On a folding arm made of 40 mm carbon tube, a locking sleeve is unscrewed by hand and slid outward. Something fixed to the tube has to end that slide. The sleeve strikes with an inner shoulder that covers diameters from 44 to 47 mm, inside a recess 3 mm deep. Taking the struck face as datum, two M3 bolts cross the tube 7 and 34 mm further out; they also secure the hinge's spigot inside, and need a seat for head and nut on both sides. Each bolt runs in a nylon guard tube, for which the carbon and the spigot have 6 mm holes. The load is a hand's push and the bolts' clamping. The arm is used in spray and detergent, and 900 are needed yearly.

Acetal won't scratch the carbon or the sleeve, takes up little water and turns quickly, so the ring is turned from tube and parted off. The bolt holes are drilled in a jig.

The bore is 40.2 mm, a sliding fit on the arm. The outside is 46 mm: small enough to enter the sleeve's 47 mm recess, and large enough to catch its shoulder by about 0.6 mm all round, inside the ring's chamfer. That is little, but it only meets a push by hand.

A length of 40 mm covers both bolts, with 6 mm left beyond the outer one's centre. The 2.9 mm wall bridges the 6 mm holes in the carbon, into which the 5.5 mm heads would otherwise sink, and spreads the pressure of heads and nuts on the carbon around them. The ring's own holes are 3.4 mm. Two shallow grooves run round the outside.

The model, in build123d:

```python
"""Stop ring."""

import math
from collections import namedtuple
from build123d import *

PITCH = {2.5: 0.45, 3: 0.5, 4: 0.7, 5: 0.8, 6: 1.0, 8: 1.25}
CLEAR = {2.5: 2.9, 3: 3.4, 4: 4.5, 5: 5.5, 6: 6.6}
Bore = namedtuple("Bore", "at along d depth kind", defaults=["drill"])
TUBE_D = 40
RING_D, RING_L, RING_GROOVES, RING_BOLTS = 46, 40, (12, 28), (7, 34)


def tan(a):
    return math.tan(math.radians(a))


def half_section(outside, inside=None, plane=Plane.XZ):
    """What a turned piece is revolved from: its outside and its bore as (radius, position)."""
    inside = inside or [(0, outside[0][1]), (0, outside[-1][1])]
    with BuildSketch(plane) as sketch:
        Polygon(*outside, *inside[::-1], align=None)
    return sketch.sketch


ALONG_X = Plane(origin=(0, 0, 0), x_dir=(0, 1, 0), z_dir=(0, 0, -1))  # for pieces turned about X


def drill_depth(hole):
    return hole.depth + 3 * PITCH[hole.d] if hole.kind == "blind" else hole.depth


def cutters(holes):
    """The room that drills and taps take out."""
    out = []
    for hole in holes:
        r = hole.d / 2
        line = [(r, -0.5), (r, hole.depth)]
        if hole.kind == "blind":
            core = r - PITCH[hole.d] / 2
            line += [(core, hole.depth), (core, drill_depth(hole))]
        tip = line[-1][1] + (line[-1][0] / tan(59) if hole.kind == "blind" else 0)
        with BuildPart() as cutter:
            revolve(half_section(line, [(0, -0.5), (0, tip)]), Axis.Z)
        out.append(Plane(hole.at, z_dir=hole.along) * cutter.solid())
    return out


RING_GROOVE_W, RING_GROOVE_DEPTH = 1.5, 0.7
RING_OUT = [(RING_D / 2 - 0.4, 0), (RING_D / 2, 0.4),
            *[(RING_D / 2 - down, x + on) for x in RING_GROOVES for down, on in [(0, 0), (RING_GROOVE_DEPTH, 0), (RING_GROOVE_DEPTH, RING_GROOVE_W), (0, RING_GROOVE_W)]],
            (RING_D / 2, RING_L - 0.8), (RING_D / 2 - 0.8, RING_L)]
RING_IN = [(TUBE_D / 2 + 0.1, 0), (TUBE_D / 2 + 0.1, RING_L - 0.5), (TUBE_D / 2 + 0.6, RING_L)]
RING_HOLES = [Bore((x, RING_D / 2, 0), (0, -1, 0), CLEAR[3], RING_D) for x in RING_BOLTS]

with BuildPart() as ring:
    revolve(half_section(RING_OUT, RING_IN, ALONG_X), Axis.X)
    add(cutters(RING_HOLES), mode=Mode.SUBTRACT)

result = ring.part
```
